Needed: the cross beam of a dispensing gantry, 300 a year. Two heads travel along it. Each weighs about 10 kg loaded, with the load up to 135 in front of the datum and the needle's tip up to 241 below it. Datum: mid-length, mid-height, on the face against which the motors sit; z forward.

- Posts: inner faces 650 apart, covering z = -58 to 37. The fitters must not need to align them.
- Guides: two size 12 rails, 640 long, 51 apart. Their blocks stand 13 over the rail seat and end at z = 26. The carriages are 87 high inside the beam.
- Motors: at x = ±295, behind the datum face, 56.4 square and 56 long; pilot 38.1, four M4 holes on a 47.14 square. The belts run in front, to idlers at x = ±25.
- A cover closes the front at z = 37, and another the rear, on six M3 screws at x = 0 and ±290, 41 above and below mid-height.
- Tensioners: behind the web, one for each idler, on two M4 screws 30 apart at x = ±33. A jack block pushes each, on two M4 screws 19 apart at x = ±72.
- Home sensors: through the web at x = ±266, the left one 38 above mid-height and the right one 38 below, each on two M3 screws 19 apart.
- Centre stop: on the web's front at x = 0, between the carriages, on two M5 screws 16 apart.
- Chain tray: on top of the beam, on four M3 screws at x = ±95 and ±280, z = -39.

Rails and motors must lie in line.

The beam is one 6063-T6 extrusion, 98 high and 95 deep, sawn to 650. A web of 8 carries motors behind and rails in front. The rear channel is 58 deep, which leaves 2 behind the 56 long motors. The walls are 4.5 thick and 89 apart inside, so the 87 high carriages run 1 clear on each side.

Two loaded heads weigh about 200 N. The walls alone give I = 1.87 million mm⁴, so 200 N at mid-span bends the beam under 0.01 mm.

Twist counts for more. Taken wholly at 135 in front, the 200 N twist this open section with 27 N m. The two walls, 93.5 apart between their middles, take that as 290 N each, one forward and one back. With I = 0.32 million mm⁴ each, and ends free to turn, they bend 0.075 mm. That tips the beam by 0.0016 rad, which lowers the load by up to about 0.2 mm and swings the needles' tips, up to 241 below, back by up to about 0.4 mm. So the needles' places, fore and aft as well as in height, must be taught with the heads loaded.

An extruded face isn't straight enough for rails. The pads carry 1 mm of stock, and the seats are milled in the same set-up as the motor bores. One rail lies against a 1 mm shoulder; the other is set from it.

Thickened corners give each end four M5 threads and two pressed dowels, 84 apart, which place the posts without gauging.

The part in build123d (millimetres):

```python
"""Beam."""

import math
from build123d import *

SIDES = (-1, 1)  # left and right station
BASE_HALF = 325
DECK_T = 8
SHEET = 1.5  # the rear cover
SPAN = {"X": 270, "Y": 450, "Z": 240}  # motor to idler: belts of 600, 960 and 540
MOTOR_HOLES = 47.14
MOTOR_FLANGE = 5
PILOT_BORE, LEAD_IN = 38.15, 0.5
WEB_T = 8  # the wall between motor and belt
TENSIONER_T = 10
TENSION_TRAVEL = (-7, 2)
TENSION_SLOT_AT, TENSION_TAP_XS = (-8, 15), (-29, -18)  # the beam's tensioners are locked from the motor's side
TENSION_MID, TENSION_RUN = sum(TENSION_TRAVEL) / 2, TENSION_TRAVEL[1] - TENSION_TRAVEL[0]
JACK_X = (-52, -42)
SENSOR_Y = 38
SENSOR_WINDOW = (15.4, 12.4)
SENSOR_WINDOW_R = 4.2
RAILS = {12: (12, 8, 25, 13, 3, 27, 34.7, (15, 20), 3.5), 15: (15, 10, 40, 16, 4, 32, 42.1, (20, 25), 4)}
BLOCK_TOP = 26
RAIL_Y = 25.5
RAIL_SINK = 4.5
SEAT_STOCK = 1
SHOULDER_W = 1.5
Z_RAIL_Y = -16
RAIL_RUN = {"X": (12, -312.5, 26), "Y": (12, 7, 17), "Z": (15, 30, 6)}  # size, first hole, holes
CHANNEL_HALF, CHANNEL_WALL, LIP_Z = 49, 4.5, 37
CHANNEL_IN = CHANNEL_HALF - CHANNEL_WALL
FACE_STOCK = 0.5
POST_Y = (450, 545)
POST_IN_T = 6
BEAM_Z = 535
BEAM_Y = POST_Y[0] + LIP_Z
BEAM_BACK = BEAM_Y - POST_Y[1]
BEAM_PORTS, BEAM_BOSS_T, BEAM_REAR_BOSS, BEAM_DOWEL_AT = [(38, 5), (41, -48)], 10, 25, (42, -38)
X_MOTOR_X = 295
X_STROKE = (66, 266)
TRAY_Y = (518, 591)
TRAY_T = 2
Z_STROKE = (80, 180)
Z_FLAG_X = -38
Y_STROKE = (57, 357)
DOWEL_SEAT = 5.98
DOWEL_L = 14
PITCH = {3: 0.5, 4: 0.7, 5: 0.8, 6: 1, 8: 1.25}
CLEAR = {3: 3.4, 4: 4.5, 5: 5.5, 6: 6.6, 8: 9}
COUNTERBORE = {3: 6.2, 4: 8, 5: 9.5, 6: 11, 8: 14}
WASHERS = {3: (3.2, 7, 0.5), 4: (4.3, 9, 0.8), 5: (5.3, 10, 1)}  # ISO 7089
UP = (0, 0, 1)
DOWN = (0, 0, -1)
LEFT = (-1, 0, 0)
RIGHT = (1, 0, 0)
FRONT = (0, -1, 0)
ON_BASE, CUT = (Align.CENTER, Align.CENTER, Align.MIN), Mode.SUBTRACT


def frame(origin, x, z):
    return Plane(origin=origin, x_dir=x, z_dir=z).location


def facing(origin, z):
    return Plane(origin=origin, z_dir=z).location


def both(size):
    return (-size, size)


def corners(dx, dy, z=0, x=0, y=0):
    return [(x + i * dx / 2, y + j * dy / 2, z) for i in SIDES for j in SIDES]


def block(x, y, z, mode=Mode.ADD):
    """A block between these limits, in the part being built."""
    with Locations((sum(x) / 2, sum(y) / 2, sum(z) / 2)):
        Box(abs(x[1] - x[0]), abs(y[1] - y[0]), abs(z[1] - z[0]), mode=mode)


def rod(d, z, mode=Mode.ADD):
    """A cylinder between these heights, in the part being built."""
    with Locations((0, 0, min(z))):
        Cylinder(d / 2, abs(z[1] - z[0]), align=ON_BASE, mode=mode)


def patch(u, v, mode=Mode.ADD):
    """A rectangle between these limits, in the sketch being drawn."""
    with Locations((sum(u) / 2, sum(v) / 2)):
        Rectangle(abs(u[1] - u[0]), abs(v[1] - v[0]), mode=mode)


def window(plane, at, size, r=None):
    """A rounded window; without r its ends are round."""
    with BuildSketch(plane) as shape:
        with Locations(*at):
            if r:
                RectangleRounded(*size, r)
            else:
                SlotOverall(max(size), min(size), rotation=90 * (size[1] > size[0]))
    return shape.sketch


def along_x(section, x):
    """Extrudes a (y, z) section between two values of x."""
    extrude(Plane.YZ.offset(x[0]) * section, amount=x[1] - x[0], dir=RIGHT)


def pilot_bore(z):
    """The bore for a motor's or a housing's pilot, with its lead-in at z[0]."""
    step = math.copysign(LEAD_IN, z[1] - z[0])
    rod(PILOT_BORE, z, CUT)
    with Locations(facing((0, 0, z[0]), (0, 0, step))):
        Cone(PILOT_BORE / 2 + LEAD_IN, PILOT_BORE / 2, LEAD_IN, align=ON_BASE, mode=CUT)


def dowel_seats(places):
    """Blind holes that dowels are pressed into, half their length and 0.5 more."""
    with Locations(*places):
        rod(DOWEL_SEAT, (-0.5, DOWEL_L / 2), CUT)


class Screws:
    """A pattern of like screws: heads on `seats`, shanks along `way`, `grip` to where the thread begins.

    The pieces that they join cut their holes from it.
    """

    def __init__(self, head, d, length, grip, way, seats, washer=False):
        self.head, self.d, self.length, self.grip, self.washer = head, d, length, grip, washer
        self.spots = [(Vector(seat), Vector(way)) for seat in seats]
        self.name = f"Clinch stud M{d}x{length}" if head == "Stud" else f"{head} screw M{d}x{length}"

    def moved(self, spots):
        twin = Screws(self.head, self.d, self.length, self.grip, DOWN, [], self.washer)
        twin.spots = spots
        return twin

    def at(self, *frames):
        return self.moved([((f * Pos(seat)).position, (f * Pos(seat + way)).position - (f * Pos(seat)).position) for f in frames for seat, way in self.spots])

    def on(self, side):
        """The pattern as drawn for the right, or mirrored for the left."""
        return self.moved([(Vector(side * p.X, p.Y, p.Z), Vector(side * w.X, w.Y, w.Z)) for p, w in self.spots])

    def twice(self):
        return self.moved(self.on(-1).spots + self.spots)

    @property
    def places(self):
        return [facing(seat, -way) for seat, way in self.spots]

    @property
    def nuts(self):
        return [facing(seat + way * self.grip, way) for seat, way in self.spots]

    def clear(self, sink=0):
        """Clearance holes, counterbored `sink` deep, or countersunk for sunk heads."""
        with Locations(*self.places):
            rod(CLEAR[self.d], (-self.grip, 0), CUT)
            if sink:
                rod(COUNTERBORE[self.d], (0, sink), CUT)
            if self.head == "Sunk":
                rim, bore = 1.12 * self.d, CLEAR[self.d] / 2
                Cone(bore, rim, rim - bore, align=(Align.CENTER, Align.CENTER, Align.MAX), mode=CUT)

    def clinch(self, d, start, sheet):
        """Holes for clinch studs or nuts, in the sheet that begins `start` under the heads."""
        with Locations(*self.places):
            rod(d, (-start - sheet, -start), CUT)

    def tap(self, through=0):
        """Tapped holes through a wall of that thickness, or blind: 1.5 pitches past the tip, and drilled 2 pitches deeper."""
        pitch = PITCH[self.d]
        deep = through or math.ceil(2 * (self.length - self.grip + 1.5 * pitch)) / 2
        with Locations(*self.places):
            rod(self.d, (-self.grip - deep, -self.grip), CUT)
            if not through:
                rod(self.d - pitch, (-self.grip - deep - 2 * pitch, -self.grip - deep), CUT)


BEAM = frame((0, BEAM_Y, BEAM_Z), RIGHT, FRONT)
X_DRIVE = {s: frame((s * X_MOTOR_X, BEAM_Y, BEAM_Z), (-s, 0, 0), FRONT) for s in SIDES}
HOME_X = {"X": X_MOTOR_X - X_STROKE[1], "Y": Y_STROKE[0], "Z": Z_STROKE[0] + Z_FLAG_X}
BEAM_TOP = BEAM_Z + CHANNEL_HALF
TRAY_TOP = BEAM_TOP + TRAY_T
BEAM_DOWELS = {s: [facing((s * (BASE_HALF - DOWEL_L / 2), BEAM_Y - BEAM_DOWEL_AT[1], BEAM_Z + z), (s, 0, 0)) for z in both(BEAM_DOWEL_AT[0])] for s in SIDES}


def rail_holes(axis):
    size, first, count = RAIL_RUN[axis]
    return [first + k * RAILS[size][2] for k in range(count)]


def seat_z(axis):
    return BLOCK_TOP - RAILS[RAIL_RUN[axis][0]][3]


def rail_ys(axis):
    return (Z_RAIL_Y,) if axis == "Z" else both(RAIL_Y)


def rail_screws(axis):
    grip = RAILS[RAIL_RUN[axis][0]][1] - RAIL_SINK
    return Screws("Cap", 3, round(grip + 4.5), grip, DOWN, [(x, y, seat_z(axis) + grip) for y in rail_ys(axis) for x in rail_holes(axis)])


BEAM_BOLTS = Screws("Cap", 5, 16, POST_IN_T, LEFT, [(BASE_HALF + POST_IN_T, BEAM_Y - z, BEAM_Z + s * y) for y, z in BEAM_PORTS for s in SIDES])
BEAM_REAR_SCREWS = Screws("Button", 3, 6, SHEET, UP, [(x, y, BEAM_BACK - SHEET) for x in (-290, 0, 290) for y in both(BEAM_PORTS[1][0])])
TRAY_SCREWS = Screws("Button", 3, 6, TRAY_T, DOWN, [(x, TRAY_Y[0] + 8, TRAY_TOP) for x in (95, 280)]).twice()
CENTRE_STOP_SCREWS = Screws("Cap", 5, 30, 22, DOWN, [(0, y, WEB_T + 22) for y in both(8)])
MOTOR_SCREWS = Screws("Cap", 4, 12, MOTOR_FLANGE, UP, corners(MOTOR_HOLES, MOTOR_HOLES, -MOTOR_FLANGE))
TENSION_SCREWS = Screws("Cap", 4, 16, TENSIONER_T + WASHERS[4][2], UP, [(TENSION_SLOT_AT[0], y, -TENSIONER_T - WASHERS[4][2]) for y in both(TENSION_SLOT_AT[1])], washer=True)
JACK_BLOCK_SCREWS = Screws("Cap", 4, 16, TENSIONER_T, UP, [(sum(JACK_X) / 2, y, -TENSIONER_T) for y in both(9.5)])
SENSOR_SCREWS = Screws("Cap", 3, 6, 2, UP, [(x, SENSOR_Y - 6, -2) for x in both(9.5)])


def drive_holes(drive, axis, sensor=None, through=WEB_T):
    """What a wall needs for one belt drive: pilot bore and threads for the motor, the idler's slot, its tensioner's fixing and the sensor's window."""
    idler, home = drive * Pos(SPAN[axis], 0, 0), (sensor or drive) * Pos(HOME_X[axis], 0, 0)
    with Locations(drive):
        pilot_bore((0, through))
    extrude(window(Plane(idler), [(TENSION_MID, 0)], (8 + TENSION_RUN, 8)), amount=WEB_T, mode=CUT)
    extrude(window(Plane(home), [(0, SENSOR_Y)], SENSOR_WINDOW, SENSOR_WINDOW_R), amount=through, mode=CUT)
    MOTOR_SCREWS.at(drive).tap(through)
    if axis == "Y":
        low, high = TENSION_TAP_XS
        extrude(window(Plane(idler), [((low + high) / 2 + TENSION_MID, 0)], (high - low + TENSION_RUN + CLEAR[4], CLEAR[4])), amount=DECK_T, mode=CUT)
    else:
        TENSION_SCREWS.at(idler).tap(WEB_T)
    JACK_BLOCK_SCREWS.at(idler).tap(WEB_T)
    SENSOR_SCREWS.at(home).tap()


def rail_pads(axis):
    """The pads under the rails, as extruded, in the sketch being drawn."""
    reach = RAILS[RAIL_RUN[axis][0]][0] / 2 + SHOULDER_W
    for y in rail_ys(axis):
        patch((y - reach, y + reach), (WEB_T, seat_z(axis) + SEAT_STOCK))


def rail_seats(axis, x):
    """The milled seats: the first rail lies against a shoulder, the second is set from it."""
    half = RAILS[RAIL_RUN[axis][0]][0] / 2
    for k, y in enumerate(rail_ys(axis)):
        block(x, (y - half - k * SHOULDER_W, y + half + SHOULDER_W), (seat_z(axis), seat_z(axis) + SEAT_STOCK), CUT)


def channel_section(axis, back):
    """Web, two walls and the rail pads, as extruded."""
    with BuildSketch() as section:
        patch(both(CHANNEL_HALF), (back or -FACE_STOCK, LIP_Z))
        fillet(section.vertices(), 1)
        patch(both(CHANNEL_IN), (WEB_T, LIP_Z), CUT)
        if back:
            patch(both(CHANNEL_IN), (back + BEAM_REAR_BOSS, 0), CUT)
            patch(both(CHANNEL_IN - 9), (back, back + BEAM_REAR_BOSS), CUT)  # leaves two bosses for screws and dowels
            for s in SIDES:
                patch((s * RAIL_Y, s * CHANNEL_HALF), (0, BEAM_BOSS_T))  # and thickens the web round the other two
        rail_pads(axis)
        with Locations(*[(y, z) for y in both(CHANNEL_HALF) for z in (12, 26)]):
            Rectangle(1.2, 1.5, mode=CUT)
    return section.sketch


with BuildPart() as beam:
    along_x(channel_section("X", BEAM_BACK), both(BASE_HALF))
    rail_seats("X", both(BASE_HALF))
    for s in SIDES:
        drive_holes(BEAM.inverse() * X_DRIVE[s], "X", through=seat_z("X") + SEAT_STOCK)
    rail_screws("X").tap()
    CENTRE_STOP_SCREWS.tap(WEB_T)
    BEAM_BOLTS.twice().at(BEAM.inverse()).tap()
    dowel_seats([BEAM.inverse() * dowel for s in SIDES for dowel in BEAM_DOWELS[s]])
    BEAM_REAR_SCREWS.tap()
    TRAY_SCREWS.at(BEAM.inverse()).tap()

result = beam.part
```
